A gate valve's wedge slides up and down in two grooves of the valve body while the flow pushes it sideways. This part is the sliding face on each side of the wedge. Distances are from the stem's axis, heights from the pipe's axis with the valve shut.

- It grips an iron tongue 10 mm wide that stands out from 43 to 52 mm, at heights −12 to 24; 2 mm of rubber covers each end of the tongue. Its lower outer corner is bevelled 4.8 mm at 45°.
- The groove is cast 16.8 mm wide. It may be 1 mm narrower, and carries up to 0.4 mm of epoxy per face, which must not be scored.
- The groove runs from 46.5 to 55 mm. Its lower outer corner is bevelled 7 mm at 45° from height −16.
- Rubber is vulcanised round the part's root, out to 45 mm.
- Load 4.75 kN sideways, half of the 9.5 kN that 16 bar puts on the wedge, sliding 84 mm in water at up to 120 °C.
- 6,000 a year, two per valve.

Hot water and the heat of vulcanising rule out the common sliding plastics, so this is PPSU. It is left unfilled, because glass fibres would scour the epoxy.

The shape is a channel, 40 mm long, with 2.5 mm walls and a 2 mm cap over the tongue's end. It is injection moulded. The half degree of draft narrows the channel by 0.16 mm towards its bottom, so it also grips the parallel tongue.

The narrowest coated groove is 16.8 − 1 − 0.8 = 15.0 mm. The tongue spreads the drafted shoe to 15 mm along its whole grip, so there it has no play left, and sliding is to be tested. It reaches 54 mm out, short of the coated floor at 54.6 mm.

The lower outer corner is cut 6 × 6 mm to clear the groove's bevel. That leaves 248 mm² of bearing face, or 19 MPa on average.

CAD program (CadQuery, mm):

```python
"""Guide shoe."""

import math
import cadquery as cq

WEDGE_Y = 45
SKIN = 2
EAR_L = 24
EAR_Z = -14
EAR_H = 40
EAR_CHAMFER = 6
TONGUE_W, TONGUE_ROOT, TONGUE_TIP = 10, WEDGE_Y - SKIN, 52  # the ear's milled end
SHOE_W, SHOE_Y, SHOE_R, SHOE_DRAFT = 15, 54, 1, 0.5


def ear_outline():
    """The wedge's ear, which ends in the tongue, seen along the pipe and drawn past the shoe's tip; its lower outer corner is cut away to clear the groove's bevel."""
    inner, heel, reach = SHOE_Y - EAR_L, SHOE_Y - EAR_CHAMFER, SHOE_Y + SKIN
    return (
        cq.Workplane("YZ")
        .polyline([(inner, EAR_Z), (heel, EAR_Z), (reach, EAR_Z + reach - heel), (reach, EAR_Z + EAR_H), (inner, EAR_Z + EAR_H)])
        .close()
    )


def drafted_bar(width, tip):
    """A bar along the ear's height, narrowing from the tongue's root to the tip."""
    root_x = width / 2
    tip_x = root_x - (tip - TONGUE_ROOT) * math.tan(math.radians(SHOE_DRAFT))
    return (
        cq.Workplane("XY", origin=(0, 0, EAR_Z))
        .polyline([(-root_x, TONGUE_ROOT), (root_x, TONGUE_ROOT), (tip_x, tip), (-tip_x, tip)])
        .close()
        .extrude(EAR_H)
    )


def make_guide_shoe():
    """A channel that grips the ear's iron tongue and slides in the body's groove."""
    return (
        drafted_bar(SHOE_W, SHOE_Y)
        .edges("|Z and >Y")
        .fillet(SHOE_R)
        .cut(drafted_bar(TONGUE_W, TONGUE_TIP))
        .intersect(ear_outline().extrude(SHOE_W, both=True))
    )


result = make_guide_shoe()
```
